- Holds a cylindrical battery cell still between the side walls of a snapped plastic case, and ties the walls to it.
- Cell: 18.4 mm diameter, 18.6 at most, and 65 mm long.
- Walls: flat, 18.8 mm apart; they may part by another 0.2 mm as the snaps settle.
- Ribs on the walls leave a clear band 7 mm high, level with the cell's axis. One wall covers only 31 mm of the cell's length.
- The case closes by hand, straight toward the cell.
- One on each side of two cells: 1,200,000 a year.

The gap on each side is 0.2 mm with a normal cell, 0.1 mm with the largest, and (18.8 + 0.2 - 18.4) / 2 = 0.3 mm when the walls have parted. A solid shim cannot follow that range, so I use double-sided foam tape, 0.4 mm thick. It is still squeezed by 25% in the widest gap.

The piece is 26 x 5 mm. That stays inside the 31 mm of wall and leaves 1 mm to the ribs above and below. More height would add little, because the round cell curves away: at 0.2 mm of gap it touches only the middle 3.8 mm. Corners are rounded to 0.6 mm, and a steel-rule die cuts the pieces from a roll.

CAD program (CadQuery, mm):

```python
"""Cell tape."""

import cadquery as cq

TAPE = (26, 5, 0.4)
LABEL_R = 0.6


def sticker(length, width, thickness):
    return (
        cq.Workplane("XY")
        .box(length, width, thickness, centered=(True, True, False))
        .edges("|Z")
        .fillet(LABEL_R)
    )


result = sticker(*TAPE)
```
